We need the forearm of a child's prosthetic arm, 800 a year, for left and right. Datum: elbow axis Y, wrist toward -X, crook of the elbow up.

The elbow is a ball of 22 mm radius with side bosses of 19.4 diameter, ending at Y -24.0 and +22.2. It slides in from the rear, and you swing 135 degrees round it.

On the +Y side a steel strip turns with you: 1.5 thick, inner face at 23.5, round hub of 18, then 12 wide and tapering to a tip at X -34. It brings in 6.6 N m, without play. A countersunk M5 screw ties you to the axle there. On the -Y side a 10.3 mm steel sleeve passes through you.

The wrist face is at X -168. It takes a glued plug, 34 mm by 20, with a 37 collar, also after 40 mm has been cut off. The pull is 100 N. Keep within 60 mm width; expect sweat and clothing.

One moulding in PA6-GF30 gives a smooth, light tube with no seam for the clinic's saw to open. The core has to leave toward the elbow, so the inside widens steadily from 34.2 mm at the wrist. The wall is 2.1 mm there. At the elbow axis it is about 3.1 in the -Y ear, and only 2.2 in the +Y ear, behind the strip.

The widening would leave the plug loose after cutting. Three ribs with parallel crests at 34.3 mm run up to 62 mm in from the wrist and keep it centred.

The strip's seat in the +Y ear is a wedge, open to the rear. The M5 screw draws the tip in by 0.08 mm, so the flanks carry the 6.6 N m without play.

The crook is cut away in an oval from X -75, so the arm can fold, and its rim is rounded to 0.9 mm for skin and sleeves. The floor is sunk by 0.4 mm where the ball turns.

Both ear holes are drilled after moulding, to lie in line: 10.4 for the sleeve, and a countersink for the screw.

The model, in CadQuery:

```python
"""Forearm shell."""

import math
import cadquery as cq

PIVOT_HEIGHT = 25.4
DRAFT = 0.55
LEAD_IN = 0.3
FOREARM_LENGTH = 168
ADAPTER_D = 34  # wrist connection 34 mm; the bore has 0.2 of glue gap at its mouth, and more with its draft
GUIDE_RIBS, GUIDE_D, GUIDE_L, GUIDE_W = 3, ADAPTER_D + 0.3, 62, 1.2  # parallel crests centre the adapter with up to 40 cut off the wrist
FOREARM_OUTSIDE = [
    (-FOREARM_LENGTH, 19.2, 19.2, 19.2, 2, 2),
    (-140, 19.5, 19.6, 19.5, 2, 2),
    (-115, 20.1, 20.4, 20.1, 2.05, 2),
    (-95, 21.4, 21.6, 21, 2.2, 2),
    (-78, 23.5, 22.8, 22.4, 2.45, 2.05),
    (-60, 25.9, 24, 23.8, 2.8, 2.1),
    (-42, 27.4, 25, 24.8, 3.3, 2.15),
    (-25, 27.9, 25.5, 25.3, 3.5, 2.25),
    (-8, 27.7, 25.5, PIVOT_HEIGHT, 3.6, 2.35),
    (12, 27.4, 25.5, PIVOT_HEIGHT, 3.7, 2.45)]
FOREARM_INSIDE = [  # widens all the way to the elbow, where the long core leaves
    (-FOREARM_LENGTH, *[ADAPTER_D / 2 + 0.1] * 3, 2, 2),
    (-140, 17.4, 17.4, 17.4, 2, 2),
    (-115, 17.7, 17.7, 17.7, 2, 2),
    (-95, 18.3, 18.6, 18, 2.15, 2),
    (-78, 20.1, 20.2, 18.9, 2.5, 2.05),
    (-60, 22.5, 21.7, 20.2, 3.1, 2.1),
    (-42, 23.7, 22.9, 21.2, 4, 2.15),
    (-25, 23.9, 23.5, 21.9, 4.6, 2.25),
    (-8, 24.1, 23.8, 22.3, 4.7, 2.35),
    (12, 24.3, 24.1, 22.5, 4.8, 2.45)]
RIM = [(-75, 0), (-73.8, 13), (-70.5, 25), (-65, 36), (-57.5, 45), (-48.5, 51), (-38, 55.2), (-26, 59.3), (-13, 64.2), (-2, 68.3), (4.7, 72.5), (8.2, 80),
       (9.5, 90), (8.2, 100), (4.7, 107), (1, 113), (-0.8, 124), (-0.4, 141), (0.4, 160), (0.5, 180)]
RIM_RADIUS, WRIST_EDGE_R = 0.9, 0.5
BALL_SEAT_X, BALL_SEAT_ANGLE, BALL_SEAT_DEPTH = -15, 116, 0.4
EAR_HOLE_D = 10.4
EAR_SCREW_HEAD_D = 11.2
EAR_SCREW_HOLE_D = 7.2
EAR_SCREW_Y = 27.5
FAR, NEAR = 1, -1
STRIP_Y, STRIP_T, STRIP_W = 23.5, 1.5, 12
STRIP_TIP, STRIP_TIP_W, STRIP_TAPER = -34, 1.4, -17
STRIP_HUB_D = 18
STRIP_DRAW, STRIP_TIP_ROOM, STRIP_SEAT_PLAY, STRIP_FLOOR_GAP = 0.08, 0.6, 0.15, 0.05
STRIP_TIP_TOP = STRIP_W / 2 + STRIP_TIP * math.tan(math.radians(DRAFT))  # its upper edge follows the seat's draft
EAR_FAR = STRIP_Y + STRIP_T + STRIP_FLOOR_GAP - STRIP_TIP * math.tan(math.radians(DRAFT))  # the seat's drafted floor, on the axis
EAR_NEAR, EAR_GAP = 24.4, 0.4  # inner face of the near ear, and the ears' play to the body
BOSS_R = 9.7


def row_at(rows, x):
    """The row at x, on curves that pass through the given rows and never overshoot them."""
    rates = [[(v - u) / (b[0] - a[0]) for u, v in zip(a, b)] for a, b in zip(rows, rows[1:])]
    slopes = [rates[0], *([2 * p * q / (p + q) if p * q > 0 else 0 for p, q in zip(a, b)] for a, b in zip(rates, rates[1:])), rates[-1]]
    k = min(max(sum(r[0] <= x for r in rows) - 1, 0), len(rows) - 2)
    h = rows[k + 1][0] - rows[k][0]
    t = (x - rows[k][0]) / h
    return [(1 + 2 * t) * (1 - t) ** 2 * a + t * (1 - t) ** 2 * h * p + t * t * (3 - 2 * t) * b + t * t * (t - 1) * h * q
            for a, b, p, q in zip(rows[k], rows[k + 1], slopes[k], slopes[k + 1])]


def wall_point(row, angle, grow=0):
    """The point of a forearm section at an angle from its top."""
    x, half, top, bottom, n_top, n_bottom = row
    s, c = math.sin(math.radians(angle)), math.cos(math.radians(angle))
    high, n = (top, n_top) if c > 0 else (bottom, n_bottom)
    r = (abs(s / (half + grow)) ** n + abs(c / (high + grow)) ** n) ** (-1 / n)
    return cq.Vector(x, r * s, r * c)


def forearm_loft(rows, x0, x1, grow=0):
    steps = round((x1 - x0) / 9)
    sections = [[wall_point(row_at(rows, x0 + (x1 - x0) * k / steps), a, grow) for a in range(180, 540, 15)] for k in range(steps + 1)]
    return cq.Solid.makeLoft([
        cq.Wire.assembleEdges([cq.Edge.makeSpline(s, periodic=True, parameters=list(range(len(s) + 1)))]) for s in sections])


def rim_surface():
    """A band square to the wall, all round the crook, the ears and the rear edge."""
    middles, normals = [], []
    for x, angle in [*((x, -a) for x, a in RIM[:0:-1]), *RIM[:-1]]:
        row = row_at(FOREARM_OUTSIDE, x)
        middles.append(wall_point(row, angle, -1.5))
        normals.append((wall_point(row, angle + 1) - wall_point(row, angle - 1)).cross(cq.Vector(-1, 0, 0)).normalized())
    run = [0]
    for p, q in zip(middles, middles[1:] + middles[:1]):
        run.append(run[-1] + (q - p).Length)
    return cq.Face.makeRuledSurface(
        *(cq.Edge.makeSpline([p + n * d for p, n in zip(middles, normals)], periodic=True, parameters=run) for d in (-4.5, 4.5)))


def strip_seat():
    """A wedge for the strip's tip; behind it the seat has play, and widens toward the rear."""
    half, hub, step = STRIP_W / 2 + STRIP_SEAT_PLAY, STRIP_HUB_D / 2 + STRIP_SEAT_PLAY, STRIP_TAPER + 3
    tip, run = STRIP_TIP - STRIP_TIP_ROOM, (STRIP_TAPER - STRIP_TIP) / (STRIP_TIP_TOP - STRIP_TIP_W + STRIP_W / 2)
    slope = math.tan(math.radians(DRAFT))
    upper = [(x, STRIP_W / 2 + x * slope) for x in (step + 1, tip)]
    lower = [(tip, STRIP_TIP_TOP - STRIP_TIP_W + (STRIP_TIP_ROOM + STRIP_DRAW) / run), (STRIP_TAPER + STRIP_DRAW + STRIP_SEAT_PLAY * run, -half)]
    mouth = [(-hub / 4, hub + 0.02), (hub + 3, hub + 0.15)]
    wedge = [*upper, *lower, (-hub, -half - 0.1), *((x, -z) for x, z in mouth), *mouth[::-1], (-hub, half + 0.25)]
    play = [(step, 0), (0, 0), (0, half), (step, half + step * slope)]
    return cq.Sketch().polygon([*wedge, wedge[0]]).polygon([*play, play[0]]).clean()


def seat_plane(side, y):
    """The floor of a seat inside an ear, drafted toward the elbow; its Y is the product's Z."""
    angle = math.radians(side * DRAFT)
    along = cq.Vector(math.cos(angle), math.sin(angle), 0)
    return cq.Plane(origin=(0, side * y, 0), xDir=along, normal=along.cross(cq.Vector(0, 0, 1)))


ear_holes = True

shell = (
    cq.Workplane(obj=forearm_loft(FOREARM_OUTSIDE, -FOREARM_LENGTH, 12))
    .cut(cq.Workplane(obj=forearm_loft(FOREARM_INSIDE, -FOREARM_LENGTH - 1, 13)))
    .split(rim_surface())
    .solids("<X")
)

# the floor is sunk where the ball turns in it
sections = []
for x, start in ((BALL_SEAT_X, BALL_SEAT_ANGLE + 1), (3, BALL_SEAT_ANGLE)):
    floor = [wall_point(row_at(FOREARM_INSIDE, x), 180 + (180 - start) * k / 5, BALL_SEAT_DEPTH) for k in range(-5, 6)]
    curve = [(p.y, p.z) for p in floor]
    sections.append(
        cq.Workplane("YZ", origin=(x, 0, 0))
        .moveTo(0, 0)
        .lineTo(*curve[0])
        .spline(curve[1:], includeCurrent=True)
        .close()
        .val()
    )
shell = shell.cut(cq.Workplane(obj=cq.Solid.makeLoft(sections, True)))

# each ear is cleared for the body's boss
clear = BOSS_R + EAR_GAP
for side, y in ((NEAR, EAR_NEAR), (FAR, STRIP_Y)):
    slot = cq.Workplane(seat_plane(side, y + 0.1)).moveTo(clear, 0).slot2D(4 * clear, 2 * clear).val()
    clearance = cq.Solid.extrudeLinear(cq.Face.makeFromWires(slot), cq.Vector(0, -3 * side, 0))
    shell = shell.cut(cq.Workplane(obj=clearance))

rim = shell.faces().filter(lambda f: f.BoundingBox().xmin > RIM[0][0] - 1).sort(lambda f: f.BoundingBox().xlen)[-1]
shell = rim.edges().sort(lambda e: e.Length())[-2:].fillet(RIM_RADIUS)
shell = shell.newObject(shell.faces("<X").val().innerWires()[0].Edges()).chamfer(LEAD_IN)
shell = shell.newObject(shell.faces("<X").val().outerWire().Edges()).fillet(WRIST_EDGE_R)

# the far ear has a tapered seat, into which the torque strip slides from the rear
shell = shell.cut(cq.Workplane(seat_plane(FAR, EAR_FAR)).placeSketch(strip_seat()).extrude(4))

# ribs that centre the wrist adapter; they rise out of the drafted bore
crest, foot = GUIDE_D / 2, GUIDE_D / 2 + 1.2
rib = cq.Workplane(obj=cq.Solid.makeLoft([
    cq.Wire.makePolygon([cq.Vector(x, y, z) for y, z in ((-half, crest), (half, crest), (half + 1, foot), (-half - 1, foot))], close=True)
    for x, half in ((2 - FOREARM_LENGTH, GUIDE_W), (GUIDE_L - FOREARM_LENGTH, GUIDE_W / 2))], True))
for k in range(GUIDE_RIBS):
    shell = shell.union(rib.rotate((0, 0, 0), (1, 0, 0), 360 * k / GUIDE_RIBS))

if ear_holes:
    shell = shell.cut(cq.Workplane("XZ").circle(EAR_HOLE_D / 2).extrude(30))
    hole_r, head_r = EAR_SCREW_HOLE_D / 2, EAR_SCREW_HEAD_D / 2
    screw = (
        cq.Workplane("XY")
        .polyline([
            (0, EAR_SCREW_Y - 5),
            (hole_r, EAR_SCREW_Y - 5),
            (hole_r, EAR_SCREW_Y - (head_r - hole_r)),
            (head_r, EAR_SCREW_Y),
            (head_r, EAR_SCREW_Y + 5),
            (0, EAR_SCREW_Y + 5)])
        .close()
        .revolve(360, (0, 0, 0), (0, 1, 0))
    )
    shell = shell.cut(screw)

result = shell
```
